A finger presses this piece to unlock a drone's folding arm. It sits on top of a sprung lock pin. Datum: the pin's shoulder in its raised position, with heights measured up the pin.

- Pin: 4 mm stem up to the shoulder, then an M3 end 6 mm long.
- Return spring: 6 mm outside, presses up on the underside with 4.5 N raised and 8.5 N pressed.
- Bracket: an 8.4 mm recess whose floor is at −4.5 mm. The piece must land there to end the stroke.
- Body deck: the pin passes an 8.8 mm hole. The sloping deck reaches 7.6 mm at the hole's high side.
- It must still stand proud of the deck when pressed, so that the crew can hold the lock open and see its state.
- Used outdoors, also with gloves. 240 a year.

The height follows from the pressed position. The piece sinks 4.5 mm and the deck's high side is at 7.6 mm, so anything under 12.1 mm would vanish into its hole. At 17 mm long, it still stands 4.9 mm proud.

A diameter of 8 mm leaves 0.2 mm all round in the bracket's recess and 0.4 mm in the deck. The flat underside seats on the pin's shoulder, carries the spring round it, and lands on the recess floor at the end of the stroke.

The M3 thread is 7.2 mm deep, so the pin's 6 mm end never bottoms before the shoulder seats. The drill goes on to 9 mm to give the tap room.

The load is a finger's push, so 6061-T6 is ample, and it is light on the spring. It is turned and tapped in one chucking. The top edge has a 0.8 mm chamfer for the finger; the lower edge has 0.3 mm to enter the recess.

The part in CadQuery (millimetres):

```python
"""Rear lock button."""

import cadquery as cq

BUTTON_D = 8

r, length = BUTTON_D / 2, 17

button = (
    cq.Workplane("XY")
    .circle(r)
    .extrude(length)
    .faces("<Z").edges().chamfer(0.3)
    .faces(">Z").edges().chamfer(0.8)
    .cut(cq.Workplane("XY").circle(3 / 2).extrude(7.2))
    .cut(cq.Workplane("XY").circle(2.5 / 2).extrude(9))
)

result = button
```
